Design the last gear of a reduction gearbox for a tracked carrier. It sits on the output shaft. Axial positions are from that shaft's 32 mm shoulder, which is one stop for the gear.
- Shaft 25 mm, with an 8 x 7 x 25 key. The other stop is a 32 mm sleeve whose face is at 28 mm.
- Driving pinion: 17 teeth, module 2, 20 degrees, axis 72 mm away, from 2 mm behind the shoulder to 22 mm ahead of it.
- From 24 mm onward, another gear reaches to within 31 mm of this axis.
- The case leaves a radius of 66 mm.
- Torque 89 N m rated and 141 peak, both directions, 75 rpm, in grease.
- Yearly need: 600.

The distance of 72 mm at module 2 leaves 55 teeth, 114 mm over the tips, with 9 mm to the case.

The teeth are 20 mm wide and start at the shoulder. That keeps them inside the pinion's width and 4 mm short of the neighbouring gear. At peak they carry 141 / 0.055 = 2.56 kN, a contact stress of about 1,050 MPa. Unhardened steel would pit, so the wheel is 16MnCr5, hobbed and then case-hardened. The bore is ground afterwards, to remove the distortion.

The hub continues to 28 mm, to fill the space between the stops and hold the whole key. The key's flank carries 7.1 kN on 51 mm² at the rating, 140 MPa, and 221 MPa at peak. The hub's 40 mm diameter leaves 4 mm over the keyway, and 11 mm to the neighbour.

Six 20 mm holes lighten the web, and leave 6 mm of metal to the hub and to the tooth roots.

The model, in CadQuery:

```python
"""Output wheel."""

import math
import cadquery as cq

EDGE = 0.5  # lead-in on seats and bores
KEYS = {"5x5x16": (5, 5, 16, 3, 2.3), "6x6x20": (6, 6, 20, 3.5, 2.8), "8x7x25": (8, 7, 25, 4, 3.3), "8x7x40": (8, 7, 40, 4, 3.3)}  # DIN 6885: b, h, l, t1, t2


def polar(r, angle, about=(0, 0)):
    return about[0] + r * math.cos(math.radians(angle)), about[1] + r * math.sin(math.radians(angle))


STAGES = [(0.8, 19, 75), (1.5, 17, 53), (2, 17, 55)]  # module, pinion, wheel; from the motor to the sprocket
BACKLASH = 0.08  # of a module, on each gear
WHEELS = [(10, 24, 19, 14, "5x5x16"), (14, 32, 22, 18, "6x6x20"), (20, 40, 28, 25, "8x7x25")]  # face, hub, length, bore, key
LIGHT_HOLES, LIGHT_D, LIGHT_R, HUB_FILLET = 6, 20, 36, 1


def gear_outline(module, teeth):
    """Involute teeth of 20 degrees, the first on +x."""
    pitch_r = module * teeth / 2
    base, tip, root = pitch_r * math.cos(math.radians(20)), pitch_r + module, pitch_r - 1.25 * module
    roll = lambda r: math.degrees(math.tan(math.acos(min(base / r, 1))) - math.acos(min(base / r, 1)))
    half = lambda r: math.degrees(module * (math.pi / 2 - BACKLASH) / 2 / pitch_r) + roll(pitch_r) - roll(r)
    form = root + 0.35 * module
    radii = [form + (tip - form) * k / 5 for k in range(6)]
    foot = half(form) + math.degrees(0.3 * module / root)  # where the root's radius runs out
    mid = 0.7 * half(form) + 0.3 * foot
    outline = cq.Workplane("XY").moveTo(*polar(root, -foot))
    for k in range(teeth):
        a = 360 * k / teeth
        outline = (
            outline
            .threePointArc(polar(root + 0.1 * module, a - mid), polar(form, a - half(form)))
            .spline([polar(r, a - half(r)) for r in radii[1:]], includeCurrent=True)
            .threePointArc(polar(tip, a), polar(tip, a + half(tip)))
            .spline([polar(r, a + half(r)) for r in radii[-2::-1]], includeCurrent=True)
            .threePointArc(polar(root + 0.1 * module, a + mid), polar(root, a + foot))
            .threePointArc(polar(root, a + 180 / teeth), polar(root, a + 360 / teeth - foot))
        )
    return outline.close()


def plain_bore(d, z0, z1):
    points = [(0, z0), (d / 2 + EDGE, z0), (d / 2, z0 + EDGE), (d / 2, z1 - EDGE), (d / 2 + EDGE, z1), (0, z1)]
    return cq.Workplane("XZ").polyline(points).close().revolve(360, (0, 0), (0, 1))


stage = 2

module, _, teeth = STAGES[stage]
face, hub, length, bore, key = WHEELS[stage]

boss = (
    cq.Workplane("XZ")
    .lineTo(hub / 2 + 2, 0)
    .lineTo(hub / 2 + 2, face)
    .lineTo(hub / 2 + HUB_FILLET, face)
    .tangentArcPoint((hub / 2, face + HUB_FILLET), relative=False)
    .lineTo(hub / 2, length - EDGE)
    .lineTo(hub / 2 - EDGE, length)
    .lineTo(0, length)
    .close()
    .revolve(360, (0, 0), (0, 1))
)
keyway = cq.Workplane("XY").box(bore / 2 + KEYS[key][4], KEYS[key][0], length, centered=(False, True, False))

wheel = gear_outline(module, teeth).extrude(face).union(boss).cut(plain_bore(bore, 0, length)).cut(keyway)
if stage == 2:
    wheel = wheel.cut(cq.Workplane("XY").polarArray(LIGHT_R, 30, 360, LIGHT_HOLES).circle(LIGHT_D / 2).extrude(face))

result = wheel
```
